- Job: holds a NEMA 23 stepper behind the bed of a belt-driven slide, and lets the belt be fitted and tensioned.
- Motor: 56.4 mm square, 38.1 mm pilot 1.6 mm high, four 4.6 mm flange holes on a 47.14 mm square.
- Bed: a flat back with four M4 threads, ±33 mm across and ±18 mm along the belt from the shaft's working position.
- Movement: 6 mm toward the idler to slip the belt on, 2 mm away from it to tension.
- Load: the belt pulls the shaft sideways with up to 420 N at stall.
- The fixing screws must be reached from the motor's side with the motor in place.
- 800 a year.

A flat plate does the whole job, so I mill it from 6 mm 6061, 76 x 60 mm. A 38.2 mm bore centres the motor on its pilot. The motor's screws come through its flange into M4 threads in the plate, which needs no nuts on the bed side.

Four slots, 4.5 mm wide and 12.5 mm long, give the 8 mm of movement. Their middles are shifted 2 mm, because the motor needs 6 mm one way and only 2 mm the other. At ±33 mm across, a 9 mm washer just clears the motor's flank, so a key reaches every screw.

Friction has to hold the belt's pull. An M4 screw at 1.7 N m clamps with about 2 kN; four of them at a friction of 0.15 hold 1.2 kN, against 420 N. The plate is tumbled to break its edges, and stays bare.

CAD program (build123d, mm):

```python
"""Motor mount."""

from build123d import *

UP = (0, 0, 1)
BOTH = (-1, 1)
ON_FLOOR = (Align.CENTER, Align.CENTER, Align.MIN)


def four(x, y):
    """The corners of a rectangle about the origin."""
    return [(i * x, j * y) for i in BOTH for j in BOTH]


CLEAR = {3: 3.4, 4: 4.5, 5: 5.5, 6: 6.6}
MOTOR_HOLES = four(23.57, 23.57)
MOTOR_PILOT = 38.1
MOUNT_SIZE, MOUNT_HOLES = (76, 60, 6), four(33, 18)
SLACKEN, TENSION = 6, 2  # the motor slides in to take the belt over the flanges, and out to tension it


def facing(way, points):
    """Places on a face that looks along way."""
    return [Plane(p, z_dir=way).location for p in points]


def level(z, points, way=UP):
    return facing(way, [(x, y, z) for x, y in points])


def shifted(points, by):
    return [(x + by[0], y + by[1]) for x, y in points]


def rod(d, z0, z1, places=((0, 0, 0),), mode=Mode.ADD):
    with Locations(*places), Locations((0, 0, z0)):
        Cylinder(d / 2, z1 - z0, align=ON_FLOOR, mode=mode)


def drill(places, d, depth):
    rod(d, -depth, 0, places, Mode.SUBTRACT)


def oblong(w, h, r, at=(0, 0)):
    with BuildSketch() as sketch:
        with Locations(at):
            if 2 * r < min(w, h):
                RectangleRounded(w, h, r)
            else:
                SlotOverall(max(w, h), min(w, h), rotation=90 * (h > w))
    return sketch.sketch


def along_z(sketch, z0, z1, mode=Mode.ADD):
    extrude(Plane.XY.offset(z0) * sketch, z1 - z0, dir=UP, mode=mode)


w, l, t = MOUNT_SIZE
with BuildPart() as part:
    Box(w, l, t, align=ON_FLOOR)
    drill(level(t, [(0, 0)]), MOTOR_PILOT + 0.1, t)
    drill(level(t, MOTOR_HOLES), 4, t)
    for at in shifted(MOUNT_HOLES, (0, (SLACKEN - TENSION) / 2)):
        along_z(oblong(CLEAR[4], CLEAR[4] + SLACKEN + TENSION, 3, at), 0, t, Mode.SUBTRACT)

result = part.part
```
